On a desktop mill's vertical slide, two brackets meet at the middle plane and carry spindle and motor; this is the right-hand one, 200 a year, with sizes taken right of that plane, forward of the slide's posts and up or down from the slide's middle. The posts have M4 threads 25 mm right, 20.5 mm down and 23 mm up, with a cover 1 mm behind their faces; the spindle block, 32 mm square with its axis 19 mm forward, is held by M4 × 35 screws from the front, 11 mm right, 23.8 mm down and 1.2 mm up. The motor's plate rests 34.8 mm up, with M3 screws 21 mm right, 40 and 84 mm forward, over a 27.5 mm pulley centred 62 mm forward and reaching 32.5 mm up; the pair carries a 0.3 kg motor, 8 N of belt pull and 20 N at a cutter 79 mm down.

The bracket has to join three planes: the slide's posts, the spindle block and the motor's level seat. One piece of 3.04 mm mild steel does it, laser-cut, with the shelf folded before the cheek, then drilled, tapped and powder coated.

The cover 1 mm behind leaves no room for nuts. The spindle's M4 threads are therefore cut in the sheet, which gives just over four turns; the motor plate's M3 threads get six.

The cheek stands 34 mm from the middle plane, outside the spindle block and belt. Its arm is about 20 mm deep and runs 93 mm forward. Near the back it widens into a leg down to the bracket's lower edge, with a 16 mm radius between them, so the cheek stiffens the whole height of the back.

The shelf runs from 28 to 93 mm forward. The pulley rises past its underside, so the shelf stops 14.7 mm from the middle plane, 0.9 mm clear of the rim.

CAD program (OpenSCAD, mm):

```openscad
// Right spindle bracket. Forward is -y, and the faces of the slide's posts lie at y = -20.96.

$fn = 96;
eps = 0.01;

SHEET = 3.04;
SHEET_R = 2.5;
SHEET_BEND = SHEET + SHEET_R;
CLEAR_M4 = 4.5;  // ISO 273 medium
Z_SLOT_X = 25;
POST_Z = [-20.5, 23];
BRACKET_W = 68;
BRACKET_FACE = -24;
BRACKET_BOTTOM = -31;
BRACKET_BACK_TOP = 31.4;
BRACKET_TOP = 34.8;
BRACKET_SEAM = 0.4;  // the U is too deep for the brake, so it is parted behind the spindle block
POST_FRONT = BRACKET_FACE + SHEET;
ARM_FRONT = -114;
ARM_RAKE = 4;
ARM_UNDER = 15;
LEG_TOP_Y = -40;
LEG_FOOT_Y = -35;
ARM_R = 16;
SHELF_REAR = -49;
SHELF_GAP = 29.4;
SHELF_RELIEF = 2.7;
BRACKET_SIGHT = [23.5, 13.5];
BRACKET_SIGHT_D = 8;
BLOCK_W = 32;
BLOCK_Z = -17.8;
BLOCK_SCREWS = [for (z = [-6, 19]) [11, z]];
SPINDLE_Y = BRACKET_FACE - BLOCK_W / 2;
BELT_CENTRES = 43;
DC_Y = SPINDLE_Y - BELT_CENTRES;
MOTOR_PLATE_HOLES = [for (y = [-22, 22]) [21, y]];

x = BRACKET_W / 2;
back = POST_FRONT;
fold = BRACKET_TOP - SHEET_BEND - SHEET / 2;
heel = back - SHEET_BEND - 1;

cheek = [
    [heel + eps, BRACKET_BOTTOM],
    [heel + eps, BRACKET_BACK_TOP],
    [SHELF_REAR + SHELF_RELIEF, BRACKET_BACK_TOP],
    [SHELF_REAR + SHELF_RELIEF, fold],
    // a tongue that overlaps the shelf's flange
    [SHELF_REAR - eps, fold],
    [SHELF_REAR - eps, fold + eps],
    [ARM_FRONT, fold + eps],
    [ARM_FRONT, fold],
    [ARM_FRONT + ARM_RAKE, ARM_UNDER, 1],
    [LEG_TOP_Y, ARM_UNDER, ARM_R],
    [LEG_FOOT_Y, BRACKET_BOTTOM, 1]
];

function unit(v) = v / norm(v);
function xy(c) = [c[0], c[1]];

// The points of an arc of radius r in the corner p between a and b.
function corner_arc(a, p, b, r) =
    let (
        ua = unit(a - p),
        ub = unit(b - p),
        half = acos(ua * ub) / 2,
        centre = p + unit(ua + ub) * r / sin(half),
        s = p + ua * r / tan(half) - centre,
        way = ua[0] * ub[1] - ua[1] * ub[0] < 0 ? 1 : -1,
        sweep = way * (180 - 2 * half),
        n = ceil($fn * abs(sweep) / 360)
    )
    [for (i = [0 : n])
        let (t = sweep * i / n)
        centre + [s[0] * cos(t) - s[1] * sin(t), s[0] * sin(t) + s[1] * cos(t)]];

// A polygon through corners [u, v] or [u, v, radius].
module outline(corners) {
    n = len(corners);
    polygon([for (i = [0 : n - 1])
        let (c = corners[i])
        each len(c) == 3
            ? corner_arc(xy(corners[(i + n - 1) % n]), xy(c), xy(corners[(i + 1) % n]), c[2])
            : [c]]);
}

// The section of a bent sheet: up the outside from start to top, then inward to end.
module folded(start, top, end) {
    outline([
        [x, start],
        [x, top, SHEET_BEND],
        [end, top],
        [end, top - SHEET],
        [x - SHEET, top - SHEET, SHEET_R],
        [x - SHEET, start]
    ]);
}

// A hole through the back, at (x, z).
module back_hole(at, d) {
    translate([at[0], back + eps, at[1]])
        rotate([90, 0, 0])
            cylinder(d = d, h = SHEET + 2 * eps);
}

difference() {
    union() {
        translate([0, 0, BRACKET_BOTTOM])
            linear_extrude(BRACKET_BACK_TOP - BRACKET_BOTTOM)
                folded(heel, back, BRACKET_SEAM / 2);
        translate([x - SHEET, 0, 0])
            rotate([90, 0, 90])
                linear_extrude(SHEET)
                    outline(cheek);
        translate([0, SHELF_REAR, 0])
            rotate([90, 0, 0])
                linear_extrude(SHELF_REAR - ARM_FRONT)
                    folded(fold, BRACKET_TOP, SHELF_GAP / 2);
    }
    for (z = POST_Z)
        back_hole([Z_SLOT_X, z], CLEAR_M4);
    back_hole(BRACKET_SIGHT, BRACKET_SIGHT_D);
    for (p = BLOCK_SCREWS)
        back_hole([p[0], BLOCK_Z + p[1]], 4);
    for (p = MOTOR_PLATE_HOLES)
        translate([p[0], DC_Y + p[1], BRACKET_TOP - SHEET - eps])
            cylinder(d = 3, h = SHEET + 2 * eps);
}
```
